In a lockable ball joint, a steel ball of 35 mm diameter is pressed upward into an aluminium socket with 0.73 kN, and a friction ring between the two has to hold it. Heights count from the ball's centre. The socket has a bore of 37.1 mm, open from below, that ends in a shoulder at 8 mm; above it the metal stands 0.2 mm off the ball. The joint runs dry and should grip with a friction of about 0.28, yet let go by itself when the force is taken away. The ball then turns slowly, by hand, under only 32 N. Fifty joints are made a year.

Phenolic laminate grips dry and can be turned from rod, which suits a small ring with a spherical bore. Its friction has to be tested on the finished joint.

The ring is 37 mm outside, which leaves 0.1 mm for bonding, and its top rests against the shoulder at 8 mm. It reaches down to 4 mm. There its wall is still 1.5 mm; carried on to the ball's middle, it would thin to 1 mm.

The height also decides whether the ball sticks. At mid-height, 6 mm, the surface slopes 20° to the axis, more than the friction angle of 16°, so the ball comes free; lower down it would wedge. The same slope turns 0.73 kN into 0.73 × 17.5 / 6 = 2.1 kN of normal force. On 440 mm² of contact that is about 5 MPa.

The model, in CadQuery:

```python
"""Socket lining."""

import cadquery as cq

BALL_D = 35
SOCKET_LINING_D = 37
SOCKET_BAND = (4, 8)


def ball_lining(d, low, high):
    """A ring of friction material that fits the ball between two heights."""
    ball = cq.Workplane("XY").sphere(BALL_D / 2)
    return (
        cq.Workplane("XY", origin=(0, 0, low))
        .circle(d / 2)
        .extrude(high - low)
        .cut(ball)
    )


result = ball_lining(SOCKET_LINING_D, *SOCKET_BAND)
```
